Design the top of a round tail lamp, which is the highest point of a toy quadcopter.

All sizes are from the lamp's axis and the rim of the bowl below.

- Bowl: rim 38 mm across outside and 36.2 mm inside.
- A screw well in the bowl, 13.5 mm behind the axis, ends 2.2 mm below the rim. A 1.4 mm tapping screw stands up from it to 2.0 mm above the rim.
- Light source: three white LEDs on a board 21 mm across, its face 5.8 mm below the rim. They should show as a glow, not as three points.
- Height above the rim: no more than 8 mm.
- When the craft, 178 g, falls 1 m upside down, this piece meets the floor first, with 1.7 J.
- Flown outdoors in daylight and at dusk.
- Quantity: 100,000 a year.

The piece is both a window and a bumper, so it is moulded in clarified polypropylene with a white light-diffusing additive, which passes light and does not shatter as polystyrene would. The shape is a low crown that rises 4.2 mm above the rim, with a 3 mm radius at its edge, so a blow lands on a curve.

The wall is about 0.8 mm over the crown and in the skirt. It thickens round the edge to 1.9 mm at the rim, where the skirt steps in; that ring cools last and may sink a little. Inside, rings 0.2 mm high act as small prisms, but their faces slope only 11° and bend the light by about 5.5°, which is 0.9 mm over the 9 mm from the board to the crown. Outside, low ribs 0.2 mm high run fore and aft at a pitch of 1.9 mm; their tops are flat and pass the light straight on.

So the shape alone misses the glow: in clear material the LEDs would still show as three points. The white additive makes the glow. Its dose is enough that the wall scatters light almost evenly to all sides, and a lit LED 9 mm behind a 0.8 mm wall shows no sharp point. Each LED then lights a patch about 12 mm wide at half brightness (2 × 9 mm × tan 33°), and three such patches over a board 21 mm across run together. The additive costs some light, so the lamp is fainter in daylight than a clear one.

From the side the LEDs are seen through the bowl, below the skirt. The bowl's designer is asked to mould the whole bowl in the same material.

A skirt 2 mm deep fits inside the bowl with 0.1 mm of play a side and takes sideways knocks, so the screw does not. One boss, 3 mm across, reaches down to the bowl's well. Its pilot hole is blind and stops about 1 mm below the outer face, so the top stays closed.

The model, in CadQuery:

```python
"""Lamp cap."""

import math
import cadquery as cq

WALL = 0.8
DRAFT = 0.6
PILOT_D = 1.1
PILOT_L = 5
BOSS_D = 3.3
LAMP_D = 38
LAMP_H = 12
LAMP_BOWL_H = 7.8
LAMP_EDGE_R = 3
FLUTES, FLUTE_PITCH, FLUTE_H = 15, 1.9, 0.2
LAMP_SKIRT = 2
CAP_SCREW_Y = 13.5
CAP_SCREW_Z = 5.6


def tan(degrees):
    return math.tan(math.radians(degrees))


r, seat, high, crown = LAMP_D / 2, LAMP_D / 2 - WALL - 0.2, LAMP_H - LAMP_BOWL_H - FLUTE_H, 0.7
edge_x, edge_z = r - LAMP_EDGE_R, high - crown - LAMP_EDGE_R
rings = [(x + k, high - crown * ((x + k) / edge_x) ** 2 - WALL - 0.2 * (1 - k)) for x in range(2, 14, 2) for k in (0, 1)]  # prisms that spread the light a little; the white additive in the material makes the glow


def on_crown(x, above):
    return (x, high - crown * (x / edge_x) ** 2 + above)


end = edge_x - 0.5
strips = (
    cq.Workplane("XY")
    .rarray(FLUTE_PITCH, 1, FLUTES, 1)
    .rect(FLUTE_PITCH / 2, LAMP_D)
    .extrude(LAMP_H)
)
flutes = (  # they run fore and aft over the crown
    cq.Workplane("XZ")
    .moveTo(*on_crown(0, FLUTE_H))
    .threePointArc(on_crown(end / 2, FLUTE_H), on_crown(end, FLUTE_H))
    .lineTo(*on_crown(end + 0.3, -0.3))
    .lineTo(*on_crown(0, -0.3))
    .close()
    .revolve(360, (0, 0, 0), (0, 1, 0))
    .intersect(strips)
)

cap = (
    cq.Workplane("XZ")
    .moveTo(seat - WALL - 0.15, edge_z + 0.6)
    .lineTo(seat - WALL, -LAMP_SKIRT)
    .lineTo(seat - 0.3, -LAMP_SKIRT)
    .lineTo(seat - (LAMP_SKIRT - 0.3) * tan(DRAFT), 0.3 - LAMP_SKIRT)
    .lineTo(seat, 0)
    .lineTo(r, 0)
    .lineTo(r, edge_z)
    .radiusArc((edge_x, high - crown), -LAMP_EDGE_R)
    .threePointArc((edge_x / 2, high - crown / 4), (2, high))
    .lineTo(0, high)
    .lineTo(0, high - WALL)
    .lineTo(1, high - WALL)
    .polyline(rings, includeCurrent=True)
    .lineTo(edge_x - 0.4, high - crown - WALL)
    .radiusArc((seat - WALL - 0.15, edge_z + 0.6), 1.8)
    .close()
    .revolve(360, (0, 0, 0), (0, 1, 0))
    .union(flutes)
)

# An upright boss, thicker toward its root
foot = CAP_SCREW_Z - LAMP_BOWL_H
boss_r, boss_h = (BOSS_D - 0.3) / 2, high - crown - 0.3 - foot
boss = cq.Solid.makeCone(boss_r, boss_r + boss_h * tan(DRAFT), boss_h, cq.Vector(0, CAP_SCREW_Y, foot))
pilot = cq.Workplane("XY", origin=(0, CAP_SCREW_Y, foot)).circle(PILOT_D / 2).extrude(PILOT_L - 0.3)

result = cap.union(cq.Workplane(obj=boss)).cut(pilot)
```
